- Carries one of a mast's two lifting chains over its top; 400 a year.
- Datum: the pulley's axis and the chain's middle plane.
- The leaf chain is 20.3 wide over its pins and 15.1 deep. It runs down on both sides with its centre 56 from the axis, pulling 8.1 kN on each.
- On one of the two pulleys an 8 mm cable loom runs beside the chain, 20 mm from the middle plane, at the same speed. Chain and loom must not touch.
- Turns on a double-row ball bearing, 25 × 62 × 25.4, centred on the chain.
- Stands between cheeks 62 apart. A bar passes over it 66 from the axis.

The bearing must be centred under 16.2 kN, and its seat must run true with the track. I turn both in one chucking, from hollow 42CrMo4 bar that also stands up to the chain's plates.

The track is 22 wide with a root diameter of 95.6, which puts the chain's centre at 55.3, within 0.7 mm of its line. A 10 mm groove on each side has its root at 103. The loom's centre then runs at 55.5, so it rolls along with the chain and hardly rubs. A 4 mm rib keeps the two apart. Only one groove is ever used, but with two the pulley fits either way round.

The outside is 120 in diameter and 58 wide: 2 mm clear of each cheek, and 6 mm below the bar, less than the loom's thickness, so it can't jump out.

The bearing goes in from one side against a shoulder with a 56 mm bore. A circlip groove holds it on the other.

CAD program (build123d, mm):

```python
"""Chain pulley. A track for the leaf chain between two grooves for looms."""

from build123d import *

CHAIN_D = 16
CHAIN_R = 56
PULLEY_D, PULLEY_W, PULLEY_TRACK, PULLEY_GROOVE, PULLEY_BEARING = 120, 58, 22, (20, 10), (25, 62, 25.4)
BORE_CLIP = (65, 2, 5.5)  # DIN 472 for the pulley bearing: groove, thickness, width
BASE = (Align.CENTER, Align.CENTER, Align.MIN)
HUNG = (Align.CENTER, Align.CENTER, Align.MAX)
SIDES = (1, -1)


def drill(places, d, depth):
    """Holes from each place, against its z axis."""
    with Locations(*places):
        Cylinder(d / 2, depth, align=HUNG, mode=Mode.SUBTRACT)


def ends(part):
    """The outer edges of a turned piece's two end faces."""
    faces = part.faces().filter_by(Plane.XY).sort_by(Axis.Z)
    return faces[0].outer_wire().edges() + faces[-1].outer_wire().edges()


def rims(part, d):
    """The circular edges of diameter d."""
    return part.edges().filter_by(GeomType.CIRCLE).filter_by(lambda e: abs(2 * e.radius - d) < 0.005)


def groove(z, width, root, d):
    """A turned groove from z upward."""
    with BuildSketch(Plane.XZ, mode=Mode.PRIVATE) as section:
        with Locations((root / 2, z)):
            Rectangle(d - root, width, align=(Align.MIN, Align.MIN))
    revolve(section.sketch, axis=Axis.Z, mode=Mode.SUBTRACT)


PULLEY_SEAT = PULLEY_BEARING[1] - 0.02  # N7

with BuildPart() as pulley:
    Cylinder(PULLEY_D / 2, PULLEY_W)
    chamfer(ends(pulley.part), 1)
    groove(-PULLEY_TRACK / 2, PULLEY_TRACK, 2 * CHAIN_R - CHAIN_D - 0.4, PULLEY_D + 1)
    for s in SIDES:
        groove(s * PULLEY_GROOVE[0] - PULLEY_GROOVE[1] / 2, PULLEY_GROOVE[1], 2 * CHAIN_R - PULLEY_GROOVE[1] + 1, PULLEY_D + 1)
    Hole(PULLEY_BEARING[1] / 2 - 3)
    drill([Pos(0, 0, PULLEY_W / 2)], PULLEY_SEAT, (PULLEY_W + PULLEY_BEARING[2]) / 2)
    chamfer(rims(pulley.part, PULLEY_SEAT).sort_by(Axis.Z)[-1], 1)
    with Locations((0, 0, PULLEY_BEARING[2] / 2)):
        Cylinder(BORE_CLIP[0] / 2, BORE_CLIP[1] + 0.15, align=BASE, mode=Mode.SUBTRACT)

result = pulley.part
```
